A welding table takes 80 of these, 80,000 a year, to centre its 16 mm top plates and clamp them to the bars beneath. The plate has a 22.25 mm hole with a 90° countersink opening to 26.5 mm at the work face; directly below, the bar has a 14 mm bore, 4.5 mm deep, over an M10 thread. An M10 socket screw with a head 16 mm in diameter and 10 mm high pulls down with 20 kN, all of which must reach the plate through the countersink; screw and bushing must end below the work face, and ten bushings share each plate, so small pitch errors must not stop any from seating.

The taper has to be the only contact, so everything below it stays clear. The 24.5 mm flange seats with its top 0.5 mm below the work face. The 15 mm length to the shoulder then leaves 0.5 mm above the bar, and the 4 mm pilot ends 1 mm above the bottom of its bore. A pilot of 13.7 mm has 0.3 mm of play, which absorbs pitch errors.

A recess of 17 mm, 10.5 mm deep, sinks the screw head 1 mm below the face. The wall around it is 2.5 mm thick and hangs from the taper in tension: 20 kN / 153 mm² = 131 MPa.

The taper is harder worked. Its projected contact is about 83 mm², which makes 242 MPa, more than mild steel's yield. I therefore use pre-hardened 42CrMo4 bar. Pilot, body and taper are turned in one chucking to keep them concentric.

The part in CadQuery (millimetres):

```python
"""Bushing. z = 0 is its top, which sits 0.5 below the work face."""

import cadquery as cq

MOUNT_SINK = 26.5
BUSH_FLANGE, BUSH_RECESS, BUSH_SUNK = 24.5, 17, 0.5
BUSH_D, BUSH_L, BUSH_BORE, RECESS_DEPTH = 22, 15, 10.5, 10.5
PILOT_D, PILOT_L, BUSH_EDGE = 14, 4, 0.4
PILOT_PLAY = 0.3  # lets all ten tapers of a plate seat; before tightening, a gauge pinned into the fixture holes of neighbouring plates sets their spacing


def bushing_outline():
    """(radius, z) from the pilot's end up to the flange. The 90 degree taper bears in the plate's countersink,
    while shoulder and pilot stay clear of the bar."""
    pilot, body, flange, end = (PILOT_D - PILOT_PLAY) / 2, BUSH_D / 2, BUSH_FLANGE / 2, -BUSH_L - PILOT_L
    taper_top = BUSH_SUNK - (MOUNT_SINK / 2 - flange)
    return [(pilot - BUSH_EDGE, end), (pilot, end + BUSH_EDGE), (pilot, -BUSH_L), (body - BUSH_EDGE, -BUSH_L),
            (body, BUSH_EDGE - BUSH_L), (body, taper_top - (flange - body)), (flange, taper_top), (flange, 0)]


outline = bushing_outline()
section = (
    cq.Sketch()
    .polygon([(0, 0), (0, -BUSH_L - PILOT_L), *outline, (0, 0)])
    .vertices(cq.selectors.NearestToPointSelector((*outline[2], 0)))
    .fillet(BUSH_EDGE)
    .reset()
)

result = (
    cq.Workplane("XZ")
    .placeSketch(section)
    .revolve(360, (0, 0, 0), (0, 1, 0))
    .faces(">Z")
    .workplane(origin=(0, 0, 0))
    .cboreHole(BUSH_BORE, BUSH_RECESS, RECESS_DEPTH)
)
```
